- Job: end the exhaust side of a small vacuum pump in a KF25 port to ISO 2861, facing up. A backing pump's hose is clamped to it.
- Datum: the port's seal face and axis.
- Above: a KF25 centring ring and clamp. The flange is 40 mm across with a 15° tapered back, and the ring's lip needs a 26.2 mm locating diameter.
- Below: an upright stainless condenser tube on the same axis, 25.4 mm outside with a 1.2 mm wall. Its top end is 14.5 mm under the seal face, and the joint must be vacuum-tight.
- Beside it: a cooling duct whose wall is 37.5 mm from the port axis. The clamp has to fit between.
- Loads at the seal face: 100 N down and 50 N sideways together.
- Inside: 0.2 mbar, silicone oil vapour and traces of solvent.
- Quantity: 300 a year.

Two standard diameters have to meet here: a 40 mm clamp flange above and a 25.4 mm tube below. I turn both in one piece from 304 bar, which welds to the stainless tube and stands oil and solvent. At 300 a year that needs no tooling.

A 15 mm neck joins them, with a 9 mm bore. At its foot the side load gives 50 N × 11 mm / 288 mm³ = 1.9 MPa, and the 100 N adds 0.9 MPa, so the neck is far from its limit.

The lower end is a disc 3.5 mm thick and as wide as the tube, so the two butt together and the weld can be fused right through without a crevice to trap gas. That seam is 8 mm below the end of the tapered back, where it disturbs neither clamp nor seal face.

The centring ring's lip drops into a groove from 20.4 to 26.2 mm in diameter and 2.5 mm deep. At least 2.3 mm of metal remains under it.

The model, in OpenSCAD:

```openscad
// Exhaust flange.

$fn = 96;

eps = 0.01;

KF_RIM = 3;
KF_RECESS = 2.5;
KF_TAPER = tan(15);
EXHAUST_D = 40;
GROOVE_D = 26.2;
GROOVE_INNER_D = 20.4;
EXHAUST_BORE = 9;
NECK_D = 15;
NECK_DROP = 11;
CAP_T = 3.5;
CONDENSER_D = 25.4;

// Height of a KF flange's tapered back at diameter d, from its seal face.
function kf_back(outside, d) = -KF_RIM - (outside - d) / 2 * KF_TAPER;

back = kf_back(EXHAUST_D, NECK_D);

// Half section as (radius, height), revolved about z.
rotate_extrude()
    difference() {
        polygon([
            [EXHAUST_BORE / 2, 0],
            [EXHAUST_D / 2, 0],
            [EXHAUST_D / 2, -KF_RIM],
            [NECK_D / 2, back],
            [NECK_D / 2, -NECK_DROP],
            [CONDENSER_D / 2, -NECK_DROP],
            [CONDENSER_D / 2, -NECK_DROP - CAP_T],
            [EXHAUST_BORE / 2, -NECK_DROP - CAP_T]
        ]);

        // takes the lip of the KF25 centring ring
        translate([GROOVE_INNER_D / 2, -KF_RECESS])
            square([(GROOVE_D - GROOVE_INNER_D) / 2, KF_RECESS + eps]);
    }
```
